Two a year: the large gear that rolls a camera head from side to side, and also limits how far it goes.

It sits on a 10 mm shaft with a 3 x 3 x 10 mm parallel key, which stands 1.2 mm proud. Its front face is the datum. The shaft ends 12 mm behind it, where a cap 20 mm across holds the gear on. The driving pinion has 20 teeth of module 0.6, is 5 mm wide from the datum, and its axis is 33 mm away.

A fixed pin, 4 mm thick, reaches 3 mm behind the datum at 20 mm radius. In the middle of the travel, seen from the front with the key on top, it stands straight to the left of the shaft's axis. It must stop the gear 27 degrees either way from the middle. Peak torque is 2.1 N m. The gear runs greased and open in a clean room. It must not rock on its key.

A centre distance of 33 mm at module 0.6 means 110 teeth in all, so this gear has 90. The peak torque puts 2.1 / 0.027 = 78 N on the teeth. That is light enough for aluminium, and I take 7075 for its harder, stronger teeth. The blank is turned and the teeth are hobbed.

The toothed disc is 5 mm thick, like the pinion. A hub 22 mm across carries the bore on to 12 mm, level with the shaft's end, and gives the key its length. An M3 set screw through the hub presses on the key, so the gear can't rock.

The stop is a curved slot through the disc, 5 mm wide for the 4 mm pin. Its end centres lie 25.6 degrees from the middle, and the 0.5 mm of play beside the pin adds the other 1.4 degrees. Between slot and tooth roots 3.75 mm of metal remain.

The model, in FreeCAD:

```python
"""Roll gear, turned about the y axis: its front face, the datum, lies at y = 45, its hub points to +y, and the key is on the +z side."""

import math
import FreeCAD as App
import Part
from FreeCAD import Vector

SWING = {"lean": 35, "pitch": 35, "pan": 60, "roll": 25, "tilt": 40, "left eye": 45, "right eye": 45}
OVERRUN = 2  # degrees from the end of a range, which is the controller's, to its hard stop
LEAD_IN = 0.3
LIGHT_STOP_D = 4
JOINT_BEARING = (10, 19, 5, 21, 1)  # F6800
JOURNAL = JOINT_BEARING[0]
MODULE, BACKLASH, FACE = 0.6, 0.03, 5
ROLL_TEETH = 90
PINION_TEETH_FROM = 7
X, Y, Z = Vector(1, 0, 0), Vector(0, 1, 0), Vector(0, 0, 1)


def polar(radius, angle):
    return Vector(radius * math.cos(math.radians(angle)), radius * math.sin(math.radians(angle)), 0)


def pitch_radius(teeth):
    return MODULE * teeth / 2


REAR_BLOCK_Y = 38
ROLL_STOP_R = 20
ROLL_GEAR_Y = REAR_BLOCK_Y + PINION_TEETH_FROM
ROLL_END_Y = ROLL_GEAR_Y + FACE + 7
ROLL_HUB_D = 22
KEY_W = 3
KEYWAY_TO = JOURNAL / 2 + 1.4
ROLL_GEAR_OUTLINE = [(JOURNAL, ROLL_GEAR_Y, LEAD_IN), (MODULE * (ROLL_TEETH + 2), ROLL_GEAR_Y), (MODULE * (ROLL_TEETH + 2), ROLL_GEAR_Y + FACE), (ROLL_HUB_D, ROLL_GEAR_Y + FACE),
                     (ROLL_HUB_D, ROLL_END_Y, LEAD_IN), (JOURNAL, ROLL_END_Y)]
ROLL_SET_SCREW = Vector(0, ROLL_END_Y - 4, ROLL_HUB_D / 2)  # bears on the key


def front_plane(y):
    """Sketch plane across y: the sketch's axes are x and z."""
    return App.Placement(Vector(0, y, 0), App.Rotation(X, 90))


def chamfered(outline):
    """The corners of a turned outline as (radius, place), with its chamfers."""
    corners, points = [Vector(c[0] / 2, c[1], 0) for c in outline], []
    for k, corner in enumerate(corners):
        if len(outline[k]) == 3:
            points += [corner + (other - corner).normalize() * outline[k][2] for other in (corners[k - 1], corners[(k + 1) % len(corners)])]
        else:
            points.append(corner)
    return points


def turned(outline):
    """Revolves a turned outline about the y axis."""
    points = chamfered(outline)
    return Part.Face(Part.makePolygon(points + points[:1])).revolve(Vector(0, 0, 0), Y, 360)


def arc_slot(radius, middle, half, width):
    """A curved slot whose end centres lie half to each side of the middle angle."""
    at = polar
    inner, outer, low, high, cap = radius - width / 2, radius + width / 2, middle - half, middle + half, width / 2
    arcs = [Part.Arc(at(outer, low), at(outer, middle), at(outer, high)), Part.Arc(at(outer, high), at(radius, high) + at(cap, high + 90), at(inner, high)),
            Part.Arc(at(inner, high), at(inner, middle), at(inner, low)), Part.Arc(at(inner, low), at(radius, low) + at(cap, low - 90), at(outer, low))]
    return Part.Face(Part.Wire([arc.toShape() for arc in arcs]))


def stop_slot(joint, radius, middle, pin, play=1):
    """The slot in which a stop pin ends a joint's travel."""
    return arc_slot(radius, middle, SWING[joint] + OVERRUN - math.degrees(play / 2 / radius), pin + play)


def tooth_gaps(teeth):
    """The gaps of a 20 degree involute gear that has a tooth on its x axis."""
    pitch = pitch_radius(teeth)
    base, root, tip = pitch * math.cos(math.radians(20)), pitch - 1.25 * MODULE, pitch + 1.2 * MODULE
    involute = lambda r: math.tan(a := math.acos(min(base / r, 1))) - a
    half = lambda r: math.degrees(math.pi / 2 / teeth + BACKLASH / 2 / pitch + involute(r) - involute(pitch))
    gaps = []
    for k in range(teeth):
        one, other = ([polar(r, (k + 0.5) * 360 / teeth + s * half(r)) for r in (root, pitch, tip)] for s in (-1, 1))
        sides = [Part.Arc(*one), Part.LineSegment(one[2], other[2]), Part.Arc(*other[::-1]), Part.LineSegment(other[0], one[0])]
        gaps.append(Part.Face(Part.Wire([side.toShape() for side in sides])))
    return gaps


def cut_teeth(blank, plane, teeth):
    along = plane.Rotation.multVec(Z) * FACE
    return blank.cut([gap.transformed(plane.toMatrix()).extrude(along) for gap in tooth_gaps(teeth)])


def roll_gear_blank():
    blank = turned(ROLL_GEAR_OUTLINE)
    slot = stop_slot("roll", ROLL_STOP_R, 180, LIGHT_STOP_D).transformed(front_plane(ROLL_GEAR_Y).toMatrix())
    blank = blank.cut(slot.extrude(Y * FACE))
    depth = ROLL_HUB_D / 2
    return blank.cut(Part.makeCylinder(3 / 2, depth, ROLL_SET_SCREW - Z * depth, Z))


ROLL_TEETH_PLANE = App.Placement(Vector(0, ROLL_GEAR_Y, 0), App.Rotation(Z, X, Y))

gear = roll_gear_blank()
gear = gear.cut(Part.makeBox(KEY_W, ROLL_END_Y - ROLL_GEAR_Y, KEYWAY_TO, Vector(-KEY_W / 2, ROLL_GEAR_Y, 0)))
gear = cut_teeth(gear, ROLL_TEETH_PLANE, ROLL_TEETH)

result = gear.removeSplitter()
Part.show(result)
```
